Two loose wires run down the back of a toy robot to its motor, just above an open gear. Their slack has to be stored out of the way.

Requirements:
- Take up about 85 mm of each of two leads, 1.2 mm in diameter, wound on by a child.
- Mount on the outer face of an upright steel strip, 12.4 mm wide and 0.76 mm thick, at one of its 4.3 mm holes (the datum).
- The kit has M3.5 screws of 6 and 12 mm, and nuts 2.8 mm thick.
- Another strip crosses the back 19 mm above the datum; stay below it.
- The leads must slip on and off without being nicked.
- Dry rooms, no load but the wires' own spring.
- 50,000 a year.

I need a reel that holds a useful length in few turns. A round one of this width would take nearly twice as many, so I stretch it into an oval 24.4 mm long and 13.2 mm wide. One turn on its 7.2 mm wide core stores about 49 mm, and a turn in the second layer about 56 mm. The groove is 3 mm deep and at least 3.3 mm wide, so two leads lie side by side in two layers: roughly 105 mm of each.

Thickness is 6 mm. With the strip and nut that makes 9.6 mm, which the 12 mm screw covers through one central hole.

It is moulded in ABS, with slides forming the groove; the flanges' inner faces slope so that the slides pull away. Two blind pockets from the mounting face keep the core's walls near 1.4 mm, where solid ends would sink. All edges that meet a lead are rounded to 0.5 mm.

CAD program (FreeCAD, mm):

```python
"""Lead winder. Lies along y on z = 0; the leads' slack is wound between its flanges."""

import math

import FreeCAD as App
import Part
from FreeCAD import Vector

CASE_HOLE = 3.9
WINDER_L, WINDER_W, WINDER_H, WINDER_FLANGE = 24.4, 13.2, 6, 1.2
WINDER_CORE_W, WINDER_SLOPE, WINDER_POCKET_D = 7.2, 0.15, 4.4
WINDER_HALF = (WINDER_L - WINDER_W) / 2


def turned(*points, fillet):
    """The half section (radius, height) of a round body."""
    corners = [Vector(x, 0, z) for x, z in points]
    edges, last = [], corners[-1]
    for i, p in enumerate(corners):
        if p.x < 1:
            edges.append(Part.LineSegment(last, p).toShape())
            last = p
            continue
        u = (corners[i - 1] - p).normalize()
        v = (corners[(i + 1) % len(corners)] - p).normalize()
        half = u.getAngle(v) / 2
        start = p + u * (fillet / math.tan(half))
        end = p + v * (fillet / math.tan(half))
        middle = p + (u + v).normalize() * (fillet / math.sin(half) - fillet)
        edges.append(Part.LineSegment(last, start).toShape())
        edges.append(Part.Arc(start, middle, end).toShape())
        last = end
    return Part.Face(Part.Wire(edges))


r, core, root = WINDER_W / 2, WINDER_CORE_W / 2, WINDER_FLANGE + WINDER_SLOPE
section = turned((0, 0), (r, 0), (r, WINDER_FLANGE), (core, root), (core, WINDER_H - root), (r, WINDER_H - WINDER_FLANGE), (r, WINDER_H), (0, WINDER_H), fillet=0.5)

# One flank and one round end, then the same turned half way round
reel = section.translated(Vector(0, WINDER_HALF, 0)).revolve(Vector(0, WINDER_HALF, 0), Vector(0, 0, 1), 180)
flank = section.translated(Vector(0, -WINDER_HALF, 0)).extrude(Vector(0, 2 * WINDER_HALF, 0))
turn = (Vector(0, 0, 0), Vector(0, 0, 1), 180)
part = flank.multiFuse([reel, flank.rotated(*turn), reel.rotated(*turn)]).removeSplitter()

for y in (-WINDER_HALF, WINDER_HALF):
    part = part.cut(Part.makeCone(WINDER_POCKET_D / 2, WINDER_POCKET_D / 2 - 0.1, WINDER_H - root, Vector(0, y, 0)))
part = part.cut(Part.makeCone(CASE_HOLE / 2 + 0.06, CASE_HOLE / 2, WINDER_H))

result = part
Part.show(result)
```
